- Clamps the wooden handles of a hand plane onto their rods. It shows at the surface, so it should look finished.
- Each plane has two, on 1,500 planes a year: 3,000 nuts.
- It sits in a 9.2 mm hole with a flat floor; one of the two holes is 15 mm deep, and there the nut should end flush. A 5.5 mm bore leads on through the floor.
- An M5 rod stands 6.5 mm up from the floor.
- As the wood dries, the nut must be able to go at least 2.5 mm further down the rod.
- Pull: up to 400 N, taken by the wood under the nut.
- The owner tightens it with a flat screwdriver.

Brass suits a part that shows: it needs no plating and turns and taps quickly from bar. The nut is a plain cylinder, 9 mm across and 15 mm long, which slides in its 9.2 mm hole and ends flush in the shallower one.

The thread is blind, so the visible end stays closed. It is 9.5 mm deep; the rod fills 6.5 mm of it and leaves 3 mm for shrinkage. Above the drill's point, 1.6 mm of brass remains under a screwdriver slot 1 mm wide and 1.4 mm deep.

The lower face is what presses on the wood. With edges broken by only 0.2 mm, it keeps 34 mm² around the 5.5 mm bore, so 400 N makes 12 MPa. A washer could not spread that any wider in this hole, so I leave it out and ask for a dense wood.

The part in OpenSCAD (millimetres):

```openscad
// Barrel nut.

$fn = 96;

PITCH = [[4, 0.7], [5, 0.8], [7, 1], [8, 0.75]];
rod_d = 5;
barrel_d = 9;
barrel_edge = 0.2;
barrel_l = 15;
barrel_tap = 9.5;
drive_w = 1;
drive_depth = 1.4;
eps = 0.01;

// A blind thread from z = 0 up, in its core hole.
module tapped(d, depth) {
    pitch = lookup(d, PITCH);
    core_d = d - pitch;
    core_depth = depth + 1.5 * pitch;
    rotate_extrude()
        polygon([
            [0, -3],
            [d / 2, -3],
            [d / 2, depth],
            [core_d / 2, depth],
            [core_d / 2, core_depth],
            [0, core_depth + 0.3 * core_d]
        ]);
}

module barrel() {
    r = barrel_d / 2;
    rotate_extrude()
        polygon([
            [0, 0],
            [r - barrel_edge, 0],
            [r, barrel_edge],
            [r, barrel_l - barrel_edge],
            [r - barrel_edge, barrel_l],
            [0, barrel_l]
        ]);
}

module drive() {
    translate([-(barrel_d + 2) / 2, -drive_w / 2, barrel_l - drive_depth])
        cube([barrel_d + 2, drive_w, drive_depth + eps]);
}

difference() {
    barrel();
    tapped(rod_d, barrel_tap);
    drive();
}
```
